A toy robot needs a right hand: a closed fist with fingers and thumb that holds small accessories and doesn't come off or turn.

Datum: the forearm's end face on its axis. Knuckles point to −y, the back of the hand to −x, z is up; mm.

- The forearm is two halves that close round the wrist. Its end is 15.8 across. Its end wall is 1.5 thick with a hole of 12.1. Behind it is a groove 14.0 across, from y 1.5 to 3.1, with two flats 6.15 from the axis. Their normal leans 9° from z toward the back of the hand.
- Accessories have 3.8 mm pegs that stand along z, 10 in front of the wrist, and weigh up to 10 g.
- A child may pull with 67 N at that point, in any direction.
- The raised hand passes the robot's ear, so its palm side must stay within 10 of the axis.
- Indoor use; 200,000 a year.

The forearm closes round the wrist, so the fist needs no fastener, only a neck and a flange. The neck is 12 mm across and the flange 13.8. Two flats on the flange, 6.1 mm from the axis and turned by 9°, stop it from turning and set the hand upright.

Injection-moulded ABS suits the shape and the number. A solid fist of 18.1 x 19.3 x 20.5 mm would sink and cool slowly, so it is cored from the wrist to 3.6 mm short of the knuckles. That leaves 1.2 mm of wall in the neck. A 67 N sideways pull, about 11.5 mm away, gives 67 x 11.5 / 102 mm³ = 7.6 MPa there.

The accessory hole crosses the hollow. It is 4.1 mm across where it enters each wall and widens outward, so pins can form it from above and below. A low collar surrounds its top. By itself the hole wouldn't hold an accessory: a 3.8 mm peg has 0.3 mm of play in it, and would slide out when the raised hand tips over. So three ribs along the upper hole narrow it to 3.7 mm at its inner end. They squeeze the peg by 0.1 mm, and have only the 0.1 N of a 10 g accessory to hold. At the mouth they leave 4.1 mm, so a peg from above starts freely and is tight only over about the last 1 mm, which keeps the push light enough for a child. If the first mouldings hold too loosely, the ribs' grooves in the mould's pin can be cut deeper.

The thumb stands out 1.5 mm from the palm side, 9.3 mm from the axis, and clears the ear.

CAD program (CadQuery, mm):

```python
"""Fist right."""

import math
import cadquery as cq

SIDES = (1, -1)  # the flats above and below
DRAFT = 0.7
PLAY = 0.1
FLANGE = 1.5  # flanges and tabs that are trapped between shells
DROOP = 9  # of the shoulder axis, so that a raised fist passes the ear
WRIST_D, WRIST_FLANGE_D, WRIST_BORE = 12, 13.8, 9.6
CUFF_D, CUFF_L = 14.4, 1.5
FIST_W, FIST_H, FIST_L, FINGER_PITCH, FINGER_L = 17.6, 18.8, 20.5, 4.4, 7.5
PALM = ((-1, 2.6), (-2.3, 1.1), (-4.5, 0.3), (-8, 0), (-12.5, 0.3), (-15.5, 1.5))  # along it, drawn in by
THUMB = (((-10, -3.5), (0.5, 6), 0.2), ((-13, -9), (-3.6, 6.6), 0.5))  # its ball and its tip: y, z, how far it reaches past half of FIST_W
GRIP_Y, GRIP_D = -10, 4
GRIP_RIB_W, GRIP_RIB_D, GRIP_RIB_DRAFT = 0.6, 3.4, 2  # ribs in the upper hole: width, and the cone that their crests lie on, 3.7 across at the hole's inner end


def lean(length, degrees=DRAFT):
    return length * math.tan(math.radians(degrees))


def peg(at, way, d, length, draft=DRAFT):
    """A boss or a hole, d across at its start; it widens along the way by the draft."""
    return cq.Solid.makeCone(d / 2, d / 2 + lean(length, draft), length, cq.Vector(*at), cq.Vector(*way))


def rounded(workplane, corners, grow=0.0):
    """A convex outline of (u, v, radius) corners, anticlockwise, grown outward; a radius of 0 stays sharp."""
    points = [cq.Vector(u, v, 0) for u, v, _ in corners]
    outline = workplane
    for k, p in enumerate(points):
        a = (p - points[k - 1]).normalized()
        b = (points[(k + 1) % len(points)] - p).normalized()
        p = p + (a + b).cross(cq.Vector(0, 0, 1)) * (grow / (1 + a.dot(b)))
        turn = a.getAngle(b)
        radius = corners[k][2] + grow if corners[k][2] else 0
        leg = radius * math.tan(turn / 2)
        start, end = p - a * leg, p + b * leg
        outline = outline.lineTo(start.x, start.y) if k else outline.moveTo(start.x, start.y)
        if radius:
            middle = p + (b - a).normalized() * (radius * (1 / math.cos(turn / 2) - 1))
            outline = outline.threePointArc((middle.x, middle.y), (end.x, end.y))
    return outline.close()


def oblong(u, v, radius=0):
    (u0, u1), (v0, v1) = sorted(u), sorted(v)
    return (u0, v0, radius), (u1, v0, radius), (u1, v1, radius), (u0, v1, radius)


WRIST_FLAT = WRIST_D / 2 + PLAY


def make_fist_left():
    """The wrist is the origin; the knuckles point to -y, the back of the hand to +x."""
    w, h, neck, flange, tip, root = FIST_W / 2, FIST_H / 2, WRIST_D / 2, WRIST_FLANGE_D / 2, -FIST_L, FINGER_L - FIST_L
    section = ((w, 0.1 - h, 6), (w, h - 0.1, 6), (0, h, 0), (1 - w, h - 0.1, 5.6), (1 - w, 0.1 - h, 5.6), (0, -h, 0))
    finger = ((1 - w, tip + 0.7, 3.4), (0, tip, 20), (w - 0.6, tip + 0.7, 4), (w - 0.4, root - 0.2, 2.2), (0, root, 0), (0.8 - w, root - 0.2, 2.2))

    palm = cq.Solid.makeLoft([rounded(cq.Workplane("XZ", origin=(0, y, 0)), section, -inset).val() for y, inset in PALM])
    wrist = (
        cq.Workplane("XY")
        .polyline([(0, -CUFF_L), (CUFF_D / 2 - 0.3, -CUFF_L), (CUFF_D / 2, -0.05), (neck, -0.05), (neck, FLANGE + 0.05), (flange, FLANGE + 0.05), (flange, 2 * FLANGE), (0, 2 * FLANGE)])
        .close()
        .revolve(360, (0, 0, 0), (0, 1, 0))
    )
    fist = cq.Workplane(obj=palm).union(wrist)

    for k in range(4):
        thickness = FINGER_PITCH + 0.3
        start = cq.Workplane("XY", origin=(0, 0, (k - 1.5) * FINGER_PITCH - thickness / 2))
        pad = rounded(start, finger, -0.35 * (k in (0, 3))).extrude(thickness)
        fist = fist.union(pad.faces("|Z").edges().fillet(1.75))

    for y, z, proud in THUMB:
        corners = oblong(y, z, 1.9)
        inner = rounded(cq.Workplane("YZ", origin=(3.5 - w, 0, 0)), corners).val()
        outer = rounded(cq.Workplane("YZ", origin=(-w - proud, 0, 0)), corners, lean(3.5 + proud, -3)).val()
        pad = cq.Workplane(obj=cq.Solid.makeLoft([inner, outer], True))
        fist = fist.union(pad.faces("<X").edges().fillet(1.3))

    fist = fist.union(peg((0, GRIP_Y, h + 0.5), (0, 0, -1), GRIP_D + 2, 2, 10))

    # flats, parallel to the elbow's axis
    for s in SIDES:
        flat = (
            cq.Workplane("XY")
            .box(18, 4 - FLANGE, 9 - WRIST_FLAT)
            .translate((0, (FLANGE + 4) / 2, s * (WRIST_FLAT + 9) / 2))
            .rotate((0, 0, 0), (0, 1, 0), DROOP)
        )
        fist = fist.cut(flat)

    fist = fist.cut(peg((0, tip + 3.6, 0), (0, 1, 0), WRIST_BORE - 0.4, FIST_L, 0.55))

    grip = (0, GRIP_Y, 0)
    ribs = (
        cq.Workplane("XY", origin=(0, GRIP_Y, 1))
        .polarArray(2, 90, 360, 3)
        .box(2, GRIP_RIB_W, 12, centered=(True, True, False))
    )
    # the hole for accessories
    fist = fist.cut(peg(grip, (0, 0, -1), GRIP_D, 12)).cut(peg(grip, (0, 0, 1), GRIP_RIB_D, 12, GRIP_RIB_DRAFT))
    # it leaves three ribs, which grip the accessory's peg
    return fist.cut(cq.Workplane(obj=peg(grip, (0, 0, 1), GRIP_D, 12)).cut(ribs))


result = make_fist_left().mirror("YZ")
```
